One frame design serves both worm drives of a prosthetic thumb, so 400 a year. Origin at the worm's middle, X along it toward the motor, Y toward the wheel.

In line on X sit: two bronze guides, 10 mm outside, from 5.5 to 8.3 mm on either side of the origin; the worm, 9.6 mm across; a DIN 472 circlip for a 10 mm bore behind the motor-side guide; and a 10 mm gearmotor whose face is at X 9.3. It must be removable.

The wheel turns on a 3 mm pin at Y 12.9, gripped over a width of 16.2 mm. Its teeth reach radius 9.6, from Z -2 to 2.6. The swivel that carries it is 10 mm wide, and its stop lugs land at Y 5.8.

Four M2 screws come from below, at X -4.2 and 7, Z ±6.2; the base is at Y -6.8.

At the drive's slip torque of 3.5 N m the worm pushes with 400 N either way. Dry, greased, inside a boot.

Alignment decides this piece: guides, worm and motor must share one axis, at the right distance from the wheel's pin. So it is one block of 7075, milled and anodised, with a single 10 mm bore for all of them. Everything goes in from the motor's end.

The bore stops at X -8.3 against a 1.2 mm floor, which takes the thrust one way: 400 N over 38 mm² of shear is 11 MPa. The other way the circlip takes it; its groove, 0.2 mm deep, bears 62 MPa.

Two cheeks 3 mm thick carry the pin and leave 10.2 mm for the swivel. The floor between them lies at Y 5.8 and is the stop itself. The wheel dips below it, so a window from Z -2.7 to 3.3 lets the teeth reach the worm.

The motor is held by a slit clamp, X 12.7 to 19.5, with one M2 screw, and comes out without harm. The bore is cut before the slit, while the block is still stiff.

CAD program (FreeCAD, mm):

```python
"""Worm frame. One for opposition and one for flexion: guides, worm, circlip and gearmotor go into one bore, and the cheeks carry the swivel's pin."""

import FreeCAD as App
import Part
from FreeCAD import Vector
import math

PIVOT_D = 3
CLAMP_SCREW_OFF = 6.9
CLAMP_SLIT = 0.8
MOTOR_D = 10
CIRCLIP_GROOVE = (10.4, 1.1)
CIRCLIP_THICK = 1
WORM_CENTRES = 12.9
GUIDE_X = (5.5, 8.3)
FRAME_BASE = -6.8
FRAME_TOP = 5.8
FRAME_X = (-9.5, 10.5)
FRAME_CLAMP = (12.7, 19.5)
FRAME_GAP = 10.2
FRAME_WIDE = 16.2
FRAME_SCREWS, FRAME_EAR, MESH_WINDOW = [(x, z) for x in (-4.2, 7) for z in (-6.2, 6.2)], (9, 4), ((-7, 7), (-2.7, 3.3), 3)
FRAME_NOSE_R, FRAME_EAR_FOOT, FRAME_RELIEF_Y, FRAME_THREAD, FRAME_BEVEL = 5, 4.8, -2, 4.7, 1.5
FRAME_RELIEF_R = 1.05
THUMB_MOTOR_X = GUIDE_X[1] + CIRCLIP_THICK
FRAME_CLAMP_X = sum(FRAME_CLAMP) / 2
TAP_DRILL = {2: 1.6, 3: 2.5}
PITCH = {2: 0.4, 3: 0.5}
CLEARANCE = {2: 2.2, 3: 3.4}
TIGHT = 0.02  # the pin's hole is so much over size, so the pin slides in

X, Y, Z = Vector(1, 0, 0), Vector(0, 1, 0), Vector(0, 0, 1)


def prism(edges, half):
    """A solid from a closed outline in XY, half to each side of it."""
    face = Part.Face(Part.Wire(edges))
    face.translate(Z * -half)
    return face.extrude(Z * (2 * half))


def cuboid(x, y, z):
    return Part.makeBox(x[1] - x[0], y[1] - y[0], z[1] - z[0], Vector(x[0], y[0], z[0]))


def centred(size):
    return -size / 2, size / 2


def rod(at, way, d, length):
    return Part.makeCylinder(d / 2, length, at, way)


def tapped(at, way, m, depth):
    """A blind thread, with the tap drill's hole two pitches beyond it."""
    r, deep = TAP_DRILL[m] / 2, depth + 2 * PITCH[m]
    thread = rod(at, way, m, depth)
    drill = rod(at, way, 2 * r, deep)
    tip = Part.makeCone(r, 0, 0.36 * r, at + way * deep, way)
    return thread.fuse([drill, tip])


def nose_tangent(x, side):
    """The angle on the nose where the line from a cheek's corner touches it."""
    dy = FRAME_TOP - WORM_CENTRES
    return (math.atan2(dy, x) + side * math.acos(FRAME_NOSE_R / math.hypot(x, dy))) % math.tau


def on_nose(angle):
    return Vector(FRAME_NOSE_R * math.cos(angle), WORM_CENTRES + FRAME_NOSE_R * math.sin(angle), 0)


half, clamp_half, (ear_y, ear_half), (far, near) = FRAME_WIDE / 2, -FRAME_BASE, FRAME_EAR, FRAME_X

start, end = nose_tangent(near, 1), nose_tangent(far, -1)
sides = Part.makePolygon([
    on_nose(end),
    Vector(far, FRAME_TOP, 0),
    Vector(far, FRAME_BASE + FRAME_BEVEL, 0),
    Vector(far + FRAME_BEVEL, FRAME_BASE, 0),
    Vector(near, FRAME_BASE, 0),
    Vector(near, FRAME_TOP, 0),
    on_nose(start),
])
nose = Part.Arc(on_nose(start), on_nose((start + end) / 2), on_nose(end)).toShape()
body = prism(sides.Edges + [nose], half)

# the relief between body and clamp has a rounded floor
r, floor = FRAME_RELIEF_R, FRAME_RELIEF_Y
k = r * (1 - math.sqrt(0.5))
left, right = near, FRAME_CLAMP[0]
sides = Part.makePolygon([
    Vector(left, floor + r, 0),
    Vector(left, 0, 0),
    Vector(0, 0, 0),
    Vector(near, FRAME_BASE, 0),
    Vector(FRAME_CLAMP[1], FRAME_BASE, 0),
    Vector(FRAME_CLAMP[1], ear_y, 0),
    Vector(right, ear_y, 0),
    Vector(right, floor + r, 0),
])
relief = [
    Part.Arc(Vector(right, floor + r, 0), Vector(right - k, floor + k, 0), Vector(right - r, floor, 0)).toShape(),
    Part.LineSegment(Vector(right - r, floor, 0), Vector(left + r, floor, 0)).toShape(),
    Part.Arc(Vector(left + r, floor, 0), Vector(left + k, floor + k, 0), Vector(left, floor + r, 0)).toShape(),
]
frame = body.fuse(prism(sides.Edges + relief, clamp_half)).removeSplitter()

for z in ((ear_half, half), (-half, -ear_half)):
    frame = frame.cut(cuboid(FRAME_CLAMP, (FRAME_EAR_FOOT, ear_y), z))

# the floor between the cheeks is the swivel's stop; the wheel reaches the worm through a window in it
frame = frame.cut(cuboid(FRAME_X, (FRAME_TOP, 20), centred(FRAME_GAP)))
window = cuboid(MESH_WINDOW[0], (MESH_WINDOW[2], FRAME_TOP), MESH_WINDOW[1])
corners = [e for e in window.Edges if abs(e.Vertexes[0].Y - e.Vertexes[1].Y) > 1]
frame = frame.cut(window.makeFillet(1.6, corners))

frame = frame.cut(rod(X * -GUIDE_X[1], X, MOTOR_D, FRAME_CLAMP[1] + GUIDE_X[1]))
# the circlip's groove lies just before the gearmotor's face
frame = frame.cut(rod(X * (THUMB_MOTOR_X - CIRCLIP_GROOVE[1]), X, *CIRCLIP_GROOVE))

frame = frame.cut(cuboid(FRAME_CLAMP, (0, ear_y), centred(CLAMP_SLIT)))
clamp = Vector(FRAME_CLAMP_X, CLAMP_SCREW_OFF, 0)
frame = frame.cut(rod(clamp, Z, CLEARANCE[2], half))
frame = frame.cut(rod(clamp, -Z, 2, half))
frame = frame.cut(rod(Vector(0, WORM_CENTRES, -half), Z, PIVOT_D + TIGHT, FRAME_WIDE))
for x, z in FRAME_SCREWS:
    frame = frame.cut(tapped(Vector(x, FRAME_BASE, z), Y, 2, FRAME_THREAD))

result = frame.removeSplitter()
Part.show(result)
```
